Axle for a toy drone's rotor, 400,000 a year. Take the lower face of the lower bearing as zero, heights in mm.

Two ball bearings with 1.5 bores, each 2 wide, fill 0 to 2 and 11.5 to 13.5; the axle should slide into them. A plastic gear hub is pressed on above, with a 1.44 bore from 13.85 to a shoulder at 28.5. It must not slip at 12.9 mN·m or under 0.4 N of upward pull. That pull has to end in the lower bearing's inner ring, through a DIN 6799 circlip of size 1.2, 0.3 thick, under it. If the craft tips over, about 1 N pushes sideways at height 42.5. It spins at up to 6,700 rpm, outdoors and in wet grass.

Tipping over is the hard case. It bends the axle at the upper bearing with 1 N x 30 mm = 30 N·mm, and at 1.48 diameter that is 30 / 0.318 = 94 MPa. Hardened steel leaves a wide margin for shocks. Wet grass asks for stainless, and 420 can be hardened.

The shape suits wire: cut to 30 mm, sized and pointed in a header, then rolled, hardened and ground where the bearings sit. At 1.48 it slides into the 1.5 bores and is still 0.04 over the hub's bore.

It starts 1.5 below zero. A groove 1.2 across and 0.35 wide holds the circlip right under the bearing, where the tip-over does not bend it. The upper 14.65 mm sit in the hub. A knurl rolled between 21 and 27 mm from the lower end keeps the plastic from slipping or creeping up. Chamfers of 0.15 at both ends lead it in.

The part in FreeCAD (millimetres):

```python
"""Rotor shaft. Hardened, and ground where the bearings sit; knurled from z = 21 to 27, inside the gear's hub (the knurl is not drawn).

z = 0 is the shaft's lower end, 1.5 below the lower face of the lower bearing. SHAFT_Z and TOWER_Z are heights above the ground on which the drone stands.
"""

import FreeCAD as App
import Part
from FreeCAD import Vector

SHAFT_D = 1.48
SHAFT_L = 30
SHAFT_Z = 11
CLIP_GROOVE = 1.2
CLIP_T = 0.3
TOWER_Z = (12.5, 26)
GROOVE = (TOWER_Z[0] - CLIP_T - SHAFT_Z, TOWER_Z[0] - SHAFT_Z + 0.05)

shaft = Part.makeCylinder(SHAFT_D / 2, SHAFT_L)
shaft = shaft.makeChamfer(0.15, [e for e in shaft.Edges if len(e.Vertexes) == 1])

# for a DIN 6799 1.2 circlip
groove_l = GROOVE[1] - GROOVE[0]
groove = Part.makeCylinder(SHAFT_D, groove_l, Vector(0, 0, GROOVE[0]))
groove = groove.cut(Part.makeCylinder(CLIP_GROOVE / 2, groove_l, Vector(0, 0, GROOVE[0])))
shaft = shaft.cut(groove)

result = shaft
Part.show(result)
```
